Design the removable rear cover of a robot's display head, which also carries the emergency stop switch and a speaker. The opening is a flat sloping face, 208 mm wide and 121.6 mm long up the slope, with a 17 mm lip along its top and a 22 mm lip along its bottom. M3 threads lie 85 mm either side of the middle, 10.5 mm below the top edge and 15 mm above the bottom edge. A foam gasket seals the joint against disinfectant mist; a spacer round each screw holds the cover 1.4 mm off the lips. The stop switch needs a 22.3 mm hole and may be struck with 100 N; the speaker is 40 mm across and is glued on from inside. Staff open the cover by hand to reach the wiring. 500 a year.

The opening is flat, so the cover is a flat plate without folds. It is laser-cut from 1.5 mm aluminium, tumbled because hands hold its edges, and powder-coated.

It is 208 mm wide and 119.6 mm long, which leaves 1 mm at top and bottom. The stop switch sits in the centre, where a hand finds it from either side. The foam is soft, so a blow there goes to the spacers at the screws, 170 mm apart across the cover: 100 × 170/4 = 4.25 N m. The cover's length less the switch's hole, 97.3 mm, has 36.5 mm³ and sees about 116 MPa, against a yield near 190. Once the cover sags, the lips help through the foam, which this sum leaves out.

The speaker's sound leaves through five slots, 24 × 2.5 mm, beside the switch. They all lie within the 40 mm speaker, whose glued rim keeps the mist out of the head. Its centre is 58 mm from the switch, which leaves room for the switch's nut. Four 3.4 mm holes match the threads.

CAD program (CadQuery, mm):

```python
"""Head back."""

from math import hypot
import cadquery as cq

CLEARANCE = {3: 3.4, 4: 4.5, 5: 5.5, 6: 6.6, 8: 9, 12: 12.5}
SWITCH_HOLE = 22.3  # IEC 60947-5-1 panel hole
SKIN = 1.5


def pairs(*points):
    """Each point and its twin across the robot's middle."""
    return [(side * x, y) for x, y in points for side in (1, -1)]


HEAD_W = 208
HEAD_H, HEAD_DEPTH, HEAD_TOP = 104, 190, (44, 127)  # the floor is level
BACK_L = hypot(HEAD_DEPTH - HEAD_TOP[1], HEAD_H)
BACK_SCREWS = pairs((85, BACK_L / 2 - 10.5), (85, 15 - BACK_L / 2))
STOP_AT, SPEAKER_AT = (0, 0), (58, 0)  # on the head's back

back = (
    cq.Workplane("XY")
    .box(HEAD_W, BACK_L - 2, SKIN, centered=(True, True, False))
    .edges("|Z")
    .fillet(2)
    .faces(">Z")
    .workplane(origin=(0, 0, 0))
    .pushPoints(BACK_SCREWS)
    .hole(CLEARANCE[3])
    .pushPoints([(SPEAKER_AT[0], SPEAKER_AT[1] + 5 * k) for k in range(-2, 3)])
    .slot2D(24, 2.5)
    .cutThruAll()  # for the speaker
    .pushPoints([STOP_AT])
    .hole(SWITCH_HOLE)
)

result = back
```
